- Closes the rear end of a rail cart, in front of a steel end frame. Datum: centre line and rail top, seen from outside.
- Side skirts' inner faces at x = ±995. The deck's edge overhangs at z = 497. Keep 40 mm above the rail.
- Frame threads: M8 at x = ±295 and ±885, z = 462.
- A contact edge's rail, 30 mm wide, is screwed through the skirt at z = 85, x = ±310 and ±930, with M5. Its 8 mm plug passes at x = 250. The edge is 38 mm high and stands out 60 mm; it needs 28 mm of free give.
- A radar, 160 x 94 mm, looks out at x = 0, z = 294.
- A horn with a flasher, 160 mm across, is at x = 490, z = 265.
- Hands must reach motor and brake around x = -355, z = 265, through a removable cover. Behind it the end frame is open from x = -570 to -140 and z = 140 to 390.
- Pallets knock it. 60 a year.

The skirt is one sheet of 5 mm S235, laser-cut with all its openings and folded once.

It is 1,987 mm long, 1.5 mm short of each side skirt, and ends 1.5 mm under the deck's edge. The foot is 50 mm above the rail. There a ledge is folded 32 mm outward: it stiffens the lower edge against knocks and still leaves the contact edge its 28 mm of give.

Four 10 mm holes for M8 screws along the top allow for a welded frame. Below, the edge rail's own screws clamp the sheet through 7 mm holes.

The radar's window is 176 x 108 mm, 8 and 7 mm clear all round. The horn sounds and flashes through slots in the form of a loudspeaker, which keep the sheet closed to hands.

The service opening is 390 x 210 mm. Four M5 threads in the sheet hold its cover.

The model, in build123d:

```python
"""Rear skirt, seen from outside: x to the right, y up from 20 mm below the rail top, z outward from the outer face."""

from build123d import *

WIDTH = 2000
TREAD_R, FLANGE_R = 150, 170  # wheel
RAIL_TOP = FLANGE_R - TREAD_R
DECK_Z, BOTTOM_Z = RAIL_TOP + 500, RAIL_TOP + 50
CORNERS = [(1, -1), (1, 1), (-1, 1), (-1, -1)]  # signs of x and y
TREAD_T = 3
SKIRT_T, SKIRT_BEND, LEDGE = 5, 6, 32
SKIRT_TOP, END_SKIRT = DECK_Z - TREAD_T - 1.5, WIDTH - 2 * SKIRT_T - 3
SKIRT_SCREW_Z, SKIRT_HOLE = 482, 10  # the welded frame is drilled and tapped from the skirts
END_SCREWS = [(x, SKIRT_SCREW_Z) for x in (-885, -295, 295, 885)]
SENSOR_Z, SENSOR_WINDOW = 314, (176, 108)
HORN_X = 490
WAVE_Z = 345
WAVE_R = (65, 98, 131)
SERVICE_AT = (-355, 285)
SERVICE_CUT = (390, 210)
SERVICE_SCREWS = [(s * 204, e * 80) for s, e in CORNERS]
EDGE_Z = 105
END_EDGE_SCREWS, END_EDGE_LEAD = (-930, -310, 310, 930), 250
LEAD_HOLE = 12


def window(x0, y0, x1, y1, radius=0, mode=Mode.SUBTRACT):
    with Locations(((x0 + x1) / 2, (y0 + y1) / 2)):
        if radius:
            RectangleRounded(abs(x1 - x0), abs(y1 - y0), radius, mode=mode)
        else:
            Rectangle(abs(x1 - x0), abs(y1 - y0), mode=mode)


def blank(x0, y0, x1, y1):
    window(x0, y0, x1, y1, mode=Mode.ADD)


def skirt_sheet(length):
    """Upright sheet whose foot is folded outward as a ledge."""
    with BuildPart() as sheet:
        with BuildSketch(Plane.YZ) as section:
            blank(BOTTOM_Z, -SKIRT_T, SKIRT_TOP, 0)
            blank(BOTTOM_Z, -SKIRT_T, BOTTOM_Z + SKIRT_T, LEDGE)
            fillet(section.vertices().sort_by_distance((BOTTOM_Z + SKIRT_T, 0))[0], SKIRT_BEND)
            fillet(section.vertices().sort_by_distance((BOTTOM_Z, -SKIRT_T))[0], SKIRT_BEND + SKIRT_T)
        extrude(amount=length / 2, both=True)
    return sheet.part


def end_skirt_openings(rear=False):
    with BuildSketch() as cuts:
        if rear:
            with Locations(SERVICE_AT):
                RectangleRounded(*SERVICE_CUT, 20)
                with Locations(*SERVICE_SCREWS):
                    Circle(2.5)
        with Locations((0, SENSOR_Z)):
            RectangleRounded(*SENSOR_WINDOW, 5)
        for radius in WAVE_R:  # sound slots before the horn
            SlotArc(Edge.make_circle(radius, Plane((HORN_X, WAVE_Z)), 236, 304), 13)
        with Locations((HORN_X, WAVE_Z - 8)):
            SlotOverall(104, 9)
            with Locations((-28, 15), (28, 15)):
                SlotOverall(34, 9, rotation=90)
        with Locations(*END_SCREWS):
            Circle(SKIRT_HOLE / 2)
        with Locations(*[(x, EDGE_Z) for x in END_EDGE_SCREWS]):
            Circle(3.5)
        with Locations((END_EDGE_LEAD, EDGE_Z)):
            Circle(LEAD_HOLE / 2)
    return cuts.sketch


length = END_SKIRT
openings = end_skirt_openings(rear=True)

with BuildPart() as skirt:
    add(skirt_sheet(length))
    extrude(openings, SKIRT_T, both=True, mode=Mode.SUBTRACT)

result = skirt.part
```
